- Two of these hang a tilting lamp of 0.25 kg under a drone's arm. One design serves both ends.
- Datum: the arm's axis; y sideways, z up, mm.
- Arm: aluminium sleeve, 27.95 across, with 23 of free length. The clamp slides on from the end and may not turn.
- Lamp's tilt axis: parallel to the arm, at z −24. A shoulder screw, 4 across and 6 long under its head, joins lamp and clamp. On that shoulder also go a 0.5 nylon washer and a wave washer that needs 0.8.
- The lamp must stop at 45° each way. The tops of its fins lie in a plane 5 below the tilt axis, out to y ±11.
- The lamp's end lug, 13 wide and up to 4 above the tilt axis, turns beneath the middle of one of the clamps.
- Outdoors, shaken by rotors.
- 1,200 yearly.

The clamp must grip a thin sleeve, carry a pivot and stop the lamp, all within 23 mm. I make it 22 mm long, milled from 6061 and anodised.

Two ribs of 4.7 mm stiffen a band only 2 mm thick. Over the sleeve the ribs are 4.5 mm deep, so it is they, far more than the band, that must bend when the clamp closes. To take up the 0.05 mm of play they need less than 100 N, which an M3 screw gives several times over. One M3 screw beside the sleeve pulls a 1.2 mm slit together. The bore is 28 mm, so it slides on with little play.

The rib's thickness comes from the screw's shoulder: 6 − 0.5 − 0.8 = 4.7 mm. Only the far rib reaches down to the tilt axis, with a 4.1 mm hole. Its flanks slope at 45° and pass 5 mm from that axis, so the fins lie flat against them at each end of the range. No separate stop is needed.

The other rib is cut off flat at z −19. The band between ends at z −16, which lets the lamp's lug turn beneath it with about 0.6 mm to spare.

The model, in CadQuery:

```python
"""Lamp clamp. Along x from 0; the far rib carries the lug, whose flanks stop the lamp."""

import math
import cadquery as cq

CLEAR = {2.5: 2.9, 3: 3.4, 4: 4.5, 6: 6.6}
LEAD = 0.4  # lead-in of bores
SLIT = 1.2  # saw cut of the pinch clamps
TAIL_D = 28
CLAMP_L = 22
RIB_T = 4.7
RIB_R = 18.5
BAND_R = 16
CLAMP_Y, CLAMP_SEAT, CLAMP_SLIT, CLAMP_SCREW = 22.5, -3, -6.5, 19.2
TILT, TILT_Z, TILT_D = 45, -24, 4
FIN_TOP = -5

apex = TILT_Z + FIN_TOP / math.cos(math.radians(TILT))


def flank(y):
    return (y, apex + abs(y) * math.tan(math.radians(TILT)))


def tangent(radius, s):
    turn = math.atan2(CLAMP_SEAT, CLAMP_Y) + math.acos(radius / math.hypot(CLAMP_Y, CLAMP_SEAT))
    return (s * radius * math.cos(turn), radius * math.sin(turn))


def rib(x, foot):
    return (
        cq.Workplane("YZ", origin=(x, 0, 0))
        .moveTo(*tangent(RIB_R, 1))
        .threePointArc((0, RIB_R), tangent(RIB_R, -1))
        .polyline(
            [(-CLAMP_Y, CLAMP_SEAT), flank(-CLAMP_Y), *foot, flank(CLAMP_Y), (CLAMP_Y, CLAMP_SEAT)],
            includeCurrent=True,
        )
        .close()
        .extrude(RIB_T)
    )


near_rib = rib(0, [flank(-12), flank(12)])
far_rib = rib(CLAMP_L - RIB_T, [flank(0)]).edges("|X").edges("<Z").fillet(5.6)
band = (
    cq.Workplane("YZ", origin=(RIB_T, 0, 0))
    .moveTo(0, -BAND_R)
    .threePointArc((-BAND_R, 0), tangent(BAND_R, 1))
    .lineTo(CLAMP_Y, CLAMP_SEAT)
    .lineTo(*flank(CLAMP_Y))
    .lineTo(*flank(15))
    .close()
    .extrude(CLAMP_L - 2 * RIB_T)
)
clamp = near_rib.union(band).union(far_rib)

clamp = (
    clamp.cut(cq.Workplane("YZ").circle(TAIL_D / 2).extrude(CLAMP_L))
    .edges("%CIRCLE")
    .filter(lambda e: abs(e.radius() - TAIL_D / 2) < 0.01)
    .chamfer(LEAD)
)

slit = (
    cq.Workplane("XY", origin=(0, 0, CLAMP_SLIT))
    .box(CLAMP_L, CLAMP_Y, SLIT, centered=(False, False, True))
)
seat = (
    cq.Workplane("XY", origin=(CLAMP_L / 2, CLAMP_SCREW + 3, CLAMP_SEAT))
    .slot2D(12, 6, 90)
    .extrude(RIB_R)
)
screw = cq.Workplane("XY", origin=(CLAMP_L / 2, CLAMP_SCREW, CLAMP_SLIT))
tilt_hole = (
    cq.Workplane("YZ", origin=(CLAMP_L - RIB_T, 0, TILT_Z))
    .circle((TILT_D + 0.1) / 2)
    .extrude(RIB_T)
)

result = (
    clamp.cut(slit)
    .cut(seat)
    .cut(screw.circle(CLEAR[3] / 2).extrude(RIB_R))
    .cut(screw.circle(3 / 2).extrude(-RIB_R))
    .cut(tilt_hole)
)
```
